- Covers one movable tail fan of a robot bird; the fan steers pitch and roll.
- Datum: hinge axis. a runs outward from the tail's ridge, b aft; mm.
- Frame under the film: a bar from a 7 to 113, b 3.5 to 9.5.
- Three carbon ribs, 1.5 mm, start on the bar at a 10, 54 and 109 and run aft for 130 at 88°, 82° and 78° to the hinge.
- A control post on the bar has a foot 34 x 6, centred at a 58, b 6.5. It must sit on the bar itself.
- The fixed tail's film ends at b -1.5. Its inner edge runs from a 4 at the hinge to a 9 at b 155. Don't touch it.
- A thin feather lattice will be cut to match and glued on top.
- Moves ±30° at 300°/s; hinge moment up to 0.24 N m.
- Ten a year, left and right alike if possible. It should look like spread feathers.

The film only has to carry air load to the bar and ribs, and any mass behind the hinge slows the fan. Polyester film of 0.03 mm weighs under 1 g at this size. It is laser-cut flat, without bending, and the laser follows a feathered edge as easily as a straight one.

The front edge is straight, 2.5 mm behind the hinge, so film and bar move together clear of the fixed tail. The inner edge curves from a 7 to a 15 and stays at least 2.8 mm from the fixed film. The outer edge spreads from 113 to 140. The trailing edge is a row of rounded feather tips, between 146 and about 175 mm behind the hinge.

A notch 35 mm wide, reaching back to b 10, leaves the bar bare for the post's foot. The post then stands on solid material and no film is trapped beneath it.

The piece is flat and has no top or bottom, so the same cut, turned over, serves the right side.

CAD program (FreeCAD, mm):

```python
"""Elevon skin. x is a and y is b; z = 0 is the top of the bar, 2.6 above the hinge axis."""

import FreeCAD as App
import Part
from FreeCAD import Vector

SKIN_T = 0.03
BAR_FROM = 3.5
BAR_W = 6
QUILLS = [[(7, 2.5), (10, 80), (15, 157)], [(28, 2.5), (43, 95), (43, 170)], [(48, 2.5), (67, 90), (70, 168)], [(68, 2.5), (92, 85), (99, 162)],
          [(90, 2.5), (111, 79), (122, 157)], [(113, 2.5), (131, 80), (140, 146)]]
POST_A = 58
POST_FOOT = (34, 3)

POST_B = BAR_FROM + BAR_W / 2


def arc(a, mid, b):
    return Part.Arc(Vector(*a, 0), Vector(*mid, 0), Vector(*b, 0)).toShape()


def scallops(notches, bulge):
    """The rounded tips of a row of feathers."""
    return [arc(a, ((a[0] + b[0]) / 2 - bulge * (b[1] - a[1]), (a[1] + b[1]) / 2 + bulge * (b[0] - a[0])), b) for a, b in zip(notches, notches[1:])]


def post_gap():
    length, width = POST_FOOT[0] + 1, BAR_W + 5
    return Part.makeBox(length, width, SKIN_T + 2, Vector(POST_A - length / 2, POST_B - 2 - width / 2, -1))


def elevon_edge():
    return scallops([quill[-1] for quill in QUILLS], 0.2)


hinge_edge = Part.LineSegment(Vector(*QUILLS[-1][0], 0), Vector(*QUILLS[0][0], 0)).toShape()
outline = Part.Wire([arc(*QUILLS[0])] + elevon_edge() + [arc(*QUILLS[-1]), hinge_edge])
film = Part.Face(outline).extrude(Vector(0, 0, SKIN_T))
film = film.cut(post_gap())

result = film
Part.show(result)
```
